In a welding head, a block rides up and down on a sprung rod and must not turn round it. This pin stops it turning. It stands in the block, parallel to the rod and 16.6 mm from it, and slides in a bronze bush.

Heights from the block's underside: the block is 14 thick with a reamed 5 mm hole right through. With the block down, the bush (bore 6 H7) lies from 22.5 to 34.5. The block then rises by 5 mm, and in that position the hole above the bush ends at 44. The distance between rod and pin can be out by a few hundredths. Allow 20 N of sideways push from a stiff cable, 23 mm from the rod. Dry running, up to two strokes a second, all day. Two per head, so 120 a year.

The rod already guides the block, so the pin should only stop rotation and not fight it. That is why it runs loosely: 5.9 mm in a 6 mm bore. The 0.1 mm takes up the error in distance and costs about 0.2° of twist either way.

I turn it from bright 303 bar and grind it, since a smooth rod spares the dry bronze. The lower 14 mm is a 5.03 mm spigot, pressed into the block. The step to 5.9 mm lands on the block's top and sets the depth.

At 40 mm long, the pin fills the whole bush when the block is down. When it is up, 4 mm remain to the end of the hole. The cable's push gives 20 x 23 / 16.6 = 28 N on the pin. A loose pin can lean and bear at the far end of the bush, 20.5 mm above the block. That is about 46 MPa in the spigot, a quarter of what makes even soft 303 yield. Both ends are chamfered by 0.3 mm for pressing and entry.

The part in build123d (millimetres):

```python
"""Guide pin."""

from build123d import *

PIN_TIGHT = 0.03
BUSH_BORE = 6
SPIGOT_D = 5
GUIDE_PIN_D, GUIDE_PIN_L = BUSH_BORE - 0.1, 40  # the 0.1 of play takes up the error in the distance from the rod
BLOCK_H = 14


def turned(*outline):
    """Revolves an outline of (diameter, z) about Z."""
    with BuildSketch(Plane.XZ) as half:
        Polygon(*[(d / 2, z) for d, z in outline], align=None)
    revolve(half.sketch, Axis.Z)


def guide_rod(spigot, d, length):
    """A ground rod whose shoulder stands on the plunger block."""
    turned((0, 0), (spigot - 0.6, 0), (spigot, 0.3), (spigot, BLOCK_H), (d, BLOCK_H), (d, length - 0.3), (d - 0.6, length), (0, length))


with BuildPart() as pin:
    guide_rod(SPIGOT_D + PIN_TIGHT, GUIDE_PIN_D, GUIDE_PIN_L)

result = pin.part
```
